A stopper for the clean-water tank of a floor robot, pulled out at every fill.

- Neck: HDPE, 32 mm outside, 22 mm bore, flat on top. The bore is drilled, but the moulded neck round it varies a little.
- The neck stands in a 38 mm hole of a tray and ends 5 mm above the tray's floor.
- It must hold back splashes while the robot brakes and turns.
- A pump draws 0.6 L/min from the tank. A drain valve with an 8 mm seat empties it by gravity, with up to about 0.35 m of water above the valve. The tank must not be sucked in.
- Wet fingers, detergent, no tools.
- 2,000 a year.

A soft push-in plug needs no thread in the neck and forgives its scatter, so the cap is one piece of pressed EPDM.

The plug is 23 mm across in the 22 mm bore, 0.5 of squeeze all round. It is hollow underneath, with a wall of 2.8 mm that thins toward the tip, so it gives way easily. Six millimetres are straight for the seal, and the last two taper to find the bore.

The head is 35 mm across and 3 thick. It overhangs the neck by 1.5 mm all round, which a fingertip can catch, and still clears the tray.

Seven 1.5 mm holes through the head let air in: one in the middle and six on a 10 mm circle round it. For the pump one would do. At 0.6 L/min the air passes it at about 6 m/s, which costs well under 0.1 kPa. Each hole is small enough that a splash loses only drops.

For the drain valve one hole is too small. With free air the tank empties at about 4 L/min; through a single hole the suction would rise to about 1.3 kPa, which bows the tank's walls in by some millimetres. Each of the seven passes about 0.6 L/min, and the suction stays under 0.1 kPa. A splash loses a few more drops than through one hole, onto the tray. The mould parts under the head.

The part in CadQuery (millimetres):

```python
"""Filler cap."""

import cadquery as cq

FILLER_D = 32
FILLER_BORE = 22

r = FILLER_BORE / 2 + 0.5
cap = (
    cq.Workplane("XZ")
    .polyline([
        (0, 3), (FILLER_D / 2 + 1.5, 3), (FILLER_D / 2 + 1.5, 0), (r, 0), (r, -6),
        (r - 1.4, -8), (r - 2.6, -8), (r - 2.8, 0), (0, 0),
    ])
    .close()
    .revolve(360, (0, 0, 0), (0, 1, 0))
    .faces(">Z").edges().fillet(1)
)

# vents; the drain valve needs all seven
vents = (
    cq.Workplane("XY")
    .circle(1.5 / 2).extrude(3)
    .polarArray(10 / 2, 0, 360, 6).circle(1.5 / 2).extrude(3)
)

result = cap.cut(vents)
```
